A flat-pack chest has two sides, 740 mm apart, tied together by three rails. One design has to serve all three places, which makes 15,000 a year. Measure from the rail's middle.

- Each side carries a headed cam bolt 16 mm to one side of the rail's long centreline and an 8 mm dowel 16 mm to the other, both at mid-thickness. The bolt is up to 7.7 mm thick and made for a 15 x 12 mm cam centred 34 mm from the side; the dowel stands out 19 mm.
- Two rails stand upright at the rear. A 3 mm back sheet lies on their rear faces, with 3 x 15 screws on the centreline at 60, 180 and 300 mm either way.
- The upper of these also takes two anti-tip straps on M4 screws, 240 mm either way, each pulling up to 82 N.
- The third lies flat below the lowest drawer, in 33 mm of height.
- All are out of sight, indoors.

One rail for three places means that two of the three carry holes they don't use, and the shop handles a single part. It is sawn from 15 mm MDF, 740 x 70 mm, and sealed with one coat because it is hidden.

The 70 mm width leaves 19 mm of board from the bolt's and the dowel's centres to the long edges. Both cams enter the same face, 34 mm from the ends and 12 mm deep, leaving 3 mm behind them. At the rear that face looks into the chest, where a screwdriver reaches it.

The back's pilots (2 mm) and the strap holes (4.5 mm) run right through. They can therefore be drilled from the cam face along with the cam holes, though the sheet lies on the other side. The strap screws clamp through the full 15 mm, so their pull doesn't rest on a thread in board.

CAD program (CadQuery, mm):

```python
"""Cross rail."""

import cadquery as cq

BOARD = 15
THIN = 12
INNER = 740
RAIL_W = 70
BACK_PITCH = 120
BACK_COLUMNS = 3
STRAP_HOLE = 4.5
STRAP_X = 240
GRID = 32
CAM_D, CAM_IN, CAM_DEEP = 15, 34, {BOARD: 12, THIN: 9.5}
CAM_RAMP_R = 5
BOLT_PASSAGE = 8
DOWEL_L, DOWEL_D, BOX_DOWEL_D = 30, 8, 6
DOWEL_IN = {DOWEL_D: 11, BOX_DOWEL_D: 8}
SMALL_SCREW = (3, 15)
PILOT = {3: 2, 3.5: 2.5, 4.2: 3}
HANDS = (-1, 1)

BACK_X = [(k + 0.5) * BACK_PITCH for k in range(BACK_COLUMNS)]


def end_hole(hand, y, d, depth):
    """A bore that runs into the rail from one of its ends."""
    return (
        cq.Workplane("YZ", origin=(hand * INNER / 2, y, 0))
        .circle(d / 2)
        .extrude(-hand * depth)
    )


rail = (
    cq.Workplane("XY")
    .box(INNER, RAIL_W, BOARD)
    .faces(">Z")
    .workplane(origin=(0, 0, 0))
    .pushPoints([(h * (INNER / 2 - CAM_IN), GRID / 2) for h in HANDS])
    .hole(CAM_D, CAM_DEEP[BOARD])
)

for h in HANDS:
    rail = rail.cut(end_hole(h, GRID / 2, BOLT_PASSAGE, CAM_IN - CAM_RAMP_R))
    rail = rail.cut(end_hole(h, -GRID / 2, DOWEL_D, DOWEL_L - DOWEL_IN[DOWEL_D]))

rail = (
    rail.faces(">Z")
    .workplane(origin=(0, 0, 0))
    .pushPoints([(h * x, 0) for x in BACK_X for h in HANDS])
    .hole(PILOT[SMALL_SCREW[0]])
    .faces(">Z")
    .workplane(origin=(0, 0, 0))
    .pushPoints([(h * STRAP_X, 0) for h in HANDS])
    .hole(STRAP_HOLE)
)

result = rail
```
